- One of five stand-offs that hold a sweeper's left body panel to its frame. This one is near the front.
- Datum: X forward from the rear axle, Y left from the middle line, Z up from the floor.
- Frame side: a 3 mm steel deck, upper face at z = 583, edge at about y = 441. An 11 mm hole at x = 1100, y = 414 takes an M6 x 16 screw from below, with a 22 mm washer.
- Thread: a heat-set brass insert, 12.7 mm long, for an 8.0 mm hole.
- Panel side: inner face of 4 mm ABS at y = 473, turned 7 degrees in plan and leaning slightly inward toward the top. No screw may show outside, so the joint is glued.
- Load: 25 N from bumps, 200 N from someone leaning on the panel.
- Sun-warmed, damp.
- 100 a year.

The part bridges from a flat deck to a curved panel. Over 50 mm that curve bows by only about 0.1 mm, so a bent bracket with a flat flange could be glued on too. But its flange would have to follow the panel's 7 degrees in plan and its lean, and each of the five stand-offs has its own angles. Printed in PA12, the pad takes the panel's exact shape, and 100 a year need no tool.

A square stem, 24 x 24 mm, lies on the deck and runs from y = 400 to the panel. It rests on about 41 mm of deck, so it can't tip about the screw.

The insert's hole goes up from the underside at y = 414. It is 8 mm across and 15 mm deep, with room above the insert for displaced plastic. At least 8 mm of plastic stand round it and 9 mm above.

At the panel the stem spreads into a round pad, 50 mm across and about 5 mm thick, with 0.1 mm left for glue. If someone leans on it with 200 N, 1,960 mm² of pad see 0.1 MPa. The wide pad also keeps the stem from marking the outside.

CAD program (FreeCAD, mm):

```python
"""Left flank toe."""

import math

import FreeCAD as App
import Part
from FreeCAD import Vector

WALL = 4
SIDE_AXIS, SIDE_R, SIDE_Y = 220, 7500, 532  # the flank is a barrel about an upright axis
SIDE_LINE = [(SIDE_Y, 150), (SIDE_Y, 620, 3000), (455, 1360)]

X, Y, Z = Vector(1, 0, 0), Vector(0, 1, 0), Vector(0, 0, 1)
DECK_Z = 583  # upper face
BOND = 0.1  # glue line; a bead of methacrylate takes up the scatter of the formed panels
STEM = 24


def side_body(t=0):
    """The bowed part of the left side, t under its skin."""
    _, (y, z, radius), (top_y, top_z) = SIDE_LINE
    turn = math.atan2(y - top_y, top_z - z)
    centre = Vector(SIDE_AXIS, y - radius, z - radius * math.tan(turn / 2))
    low, middle, high = (
        centre + (Y * math.cos(a) + Z * math.sin(a)) * (radius - t)
        for a in (0, turn / 2, turn)
    )
    back = 280 + t
    inner_high = Vector(SIDE_AXIS, back, high.z)
    inner_low = Vector(SIDE_AXIS, back, low.z)
    profile = Part.Wire([
        Part.Arc(low, middle, high).toShape(),
        Part.LineSegment(high, inner_high).toShape(),
        Part.LineSegment(inner_high, inner_low).toShape(),
        Part.LineSegment(inner_low, low).toShape(),
    ])
    return Part.Face(profile).revolve(Vector(SIDE_AXIS, SIDE_Y - SIDE_R, 0), -Z, 10)


def lining(body, region):
    """The part of a region that lies in a 5 mm layer bonded inside a panel."""
    return region.common(body(WALL + BOND)).cut(body(WALL + 5))


root, size = Vector(1100, 400, DECK_Z + STEM / 2), 50

stem = Part.makeBox(STEM, 100, STEM, root - (X + Z) * (STEM / 2))
stem = stem.makeFillet(3, [e for e in stem.Edges if e.Length > STEM + 1])
stem = stem.common(side_body(WALL + 2))

pad = lining(side_body, Part.makeCylinder(size / 2, 80, root + Y * 20, Y))

# Where the stand-off meets the frame
seat = root + Y * 14 - Z * (STEM / 2)
hole = Part.makeCylinder(4, 15, seat, Z)

result = stem.fuse(pad).removeSplitter().cut(hole)
Part.show(result)
```
